Hands press on this sleeve at the end of a bolt cutter's handle, with up to 870 N and sometimes in wet gloves. It goes on a steel tube 25 mm in outside diameter, whose last 169 mm are straight; on the side that faces the other handle the tube has a 5 mm hole, 141 mm from its end. Fingers wrap round that inner side, and the palm bears on the outer side, which gets a softer layer 1 mm thick. The sleeve must not slide off or twist when the handles are pulled apart, and has to survive a 1 m drop between -20 and 50 °C. It may be 40 mm across. Production is 40,000 a year.

A moulded polypropylene sleeve is tough and cheap at this volume; the grade must still prove itself in a drop at -20 °C.

The sleeve is 160 mm long and about 32 mm across, with a 3 mm closed end that bottoms on the tube. So long a core needs draft, yet a tapered bore would grip only at one end. I draft the bore 0.3 degrees and add eight crush ribs whose crests run parallel at 24.8 mm, so they bite the tube along its length. Then a hot punch stakes the wall 1.2 mm into the tube's hole, 16 mm from the sleeve's mouth, against sliding and twisting.

Nine grooves, 0.7 mm deep, give the fingers hold on the inner side, and the end flares inward by about 2 mm to stop the hand slipping off. The outer side is recessed 1 mm for the soft layer. The inner side also has a shallow sunk field.

The part in CadQuery (millimetres):

```python
"""Grip. As fitted: a hot punch has staked its wall into the hole in the tube.
x runs from the sleeve's mouth to its closed end, and the tube ends at x = 157; -y faces the other handle."""

from math import radians, tan
import cadquery as cq

LEAD_IN = 0.5
TUBE_D = 25
GRIP_ROWS = [(0, -16, 16.1, 15.9), (20, -15.5, 16, 15.8), (50, -15.5, 16, 15.6), (80, -15.7, 16.2, 15.4),
             (110, -16, 16.4, 15.4), (132, -16, 16.3, 15.4), (147, -16.4, 16.2, 15.5), (160, -18.5, 16.2, 15.8)]
GRIP_L, GRIP_R, GRIP_LEAN, GRIP_END, GRIP_DOME = GRIP_ROWS[-1][0], 12.5, 0.6, 3, 100
GRIP_DRAFT, CRUSH_RIBS, CRUSH_W, GRIP_PRESS = 0.3, 8, 0.8, 0.2  # bore, off a polished core
STAKE_X, DIMPLE_D = 16, 4.5                                     # the dimple on the inner side
STAKE_D, STAKE_BITE = 5, 1.2                                    # its stud in a hole of the tube
GROOVES, GROOVE_X, GROOVE_PITCH, GROOVE_W, GROOVE_DEPTH, GROOVE_Y = 9, 111, 7.8, 3, 0.7, -6
LABEL_X, LABEL_L, LABEL_W, LABEL_DEPTH = 52, 52, 12, 0.3        # the sunk field on the inner side
SOFT_T = 1                                      # the soft second shot under the palm
SOFT = [(8, 22, 0), (14, 1.5, 5), (42, 1.5, 7), (52, 9.5, 7), (110, 9.5, 7), (120, 1.5, 7), (148, 1.5, 6), (153, 22, 0)]


def outline(corners):
    shape = cq.Face.makeFromWires(cq.Wire.makePolygon([cq.Vector(x, y, 0) for x, y, _ in corners], close=True))
    for x, y, r in corners:
        if r:
            corner = min(shape.Vertices(), key=lambda v: (v.Center() - cq.Vector(x, y, 0)).Length)
            shape = shape.fillet2D(r, [corner])
    return shape.outerWire()


def grip_body(inset=0):
    """The outside of a grip, drafted both ways from y = 0, or a skin that lies inset under it."""
    sections = []
    for x, inner, outer, high in GRIP_ROWS:
        y0, y1, z, r = inner + inset, outer - inset, high - inset, GRIP_R - inset
        side = z - GRIP_LEAN
        section = outline([(y0, -side, r), (0, -z, 0), (y1, -side, r), (y1, side, r), (0, z, 0), (y0, side, r)])
        sections.append(section.moved(cq.Plane.named("YZ", (x, 0, 0)).location))
    body = cq.Workplane(obj=cq.Solid.makeLoft(sections))
    if not inset:
        dome = cq.Plane(origin=(GRIP_L - GRIP_DOME - 0.1, 0, 0), xDir=(-1, 0, 0), normal=(0, 0, 1))
        body = (
            body.intersect(cq.Workplane(dome).cylinder(4 * GRIP_R, GRIP_DOME))
            .faces(">X").edges().fillet(GRIP_END)
            .faces("<X").edges().fillet(1)
        )
    return body


def soft_zone():
    return (
        cq.Workplane("XY")
        .add(outline(SOFT))
        .toPending()
        .extrude(2 * GRIP_R, both=True)
        .cut(grip_body(SOFT_T))
    )


def grip_solid():
    """The hard sleeve without its bore: finger grooves and a sunk field on the inner side, the pad's recess on the outer."""
    grooves = (
        cq.Workplane("XY", origin=(GROOVE_X, GROOVE_Y - GRIP_R / 2, -2 * GRIP_R))
        .placeSketch(cq.Sketch().rarray(GROOVE_PITCH, 1, GROOVES, 1).trapezoid(GROOVE_W, GRIP_R, 87))
        .extrude(4 * GRIP_R)
        .cut(grip_body(GROOVE_DEPTH))
    )
    label = (
        cq.Workplane("XZ", origin=(LABEL_X, 0, 0))
        .slot2D(LABEL_L, LABEL_W)
        .extrude(2 * GRIP_R)
        .cut(grip_body(LABEL_DEPTH))
    )
    return grip_body().cut(grooves).cut(label).cut(soft_zone())


def grip_bore():
    """A drafted bore; the crests of its crush ribs run parallel and bear on the tube."""
    depth = GRIP_L - GRIP_END
    flare = depth * tan(radians(GRIP_DRAFT))
    bottom, crest = TUBE_D / 2 + 0.1, (TUBE_D - GRIP_PRESS) / 2
    ribs = [
        cq.Location(cq.Vector(0, 0, 0), cq.Vector(0, 0, 1), i * 360 / CRUSH_RIBS)
        * cq.Location(cq.Vector(crest + flare, 0, 0))
        for i in range(CRUSH_RIBS)
    ]
    sections = []
    for x, radius, rib_w in ((0, bottom + flare, CRUSH_W), (depth, bottom, CRUSH_W + 2 * flare)):
        section = cq.Sketch().circle(radius).push(ribs).rect(2 * flare, rib_w, mode="s").reset()
        sections.append(section.moved(cq.Location(cq.Vector(0, 0, x))))
    lead_in = cq.Solid.makeCone(
        bottom + flare + 0.1, crest - LEAD_IN, 2 * GRIP_END, cq.Vector(0, 0, 0), cq.Vector(1, 0, 0)
    )
    return cq.Workplane("YZ").placeSketch(*sections).loft(ruled=True).union(cq.Workplane(obj=lead_in))


def grip_sleeve():
    return grip_solid().cut(grip_bore())


skin = -GRIP_ROWS[0][1] - TUBE_D / 2
outward = cq.Vector(0, -1, 0)
stud = cq.Solid.makeCone(
    STAKE_D / 2 - 0.2, STAKE_D / 2, STAKE_BITE + skin / 2,
    cq.Vector(STAKE_X, -TUBE_D / 2 + STAKE_BITE, 0), outward,
)
dimple = cq.Solid.makeCone(
    DIMPLE_D / 4, DIMPLE_D / 2, skin,
    cq.Vector(STAKE_X, -TUBE_D / 2, 0), outward,         # on the tube's skin
)

result = grip_sleeve().union(cq.Workplane(obj=stud)).cut(cq.Workplane(obj=dimple))
```
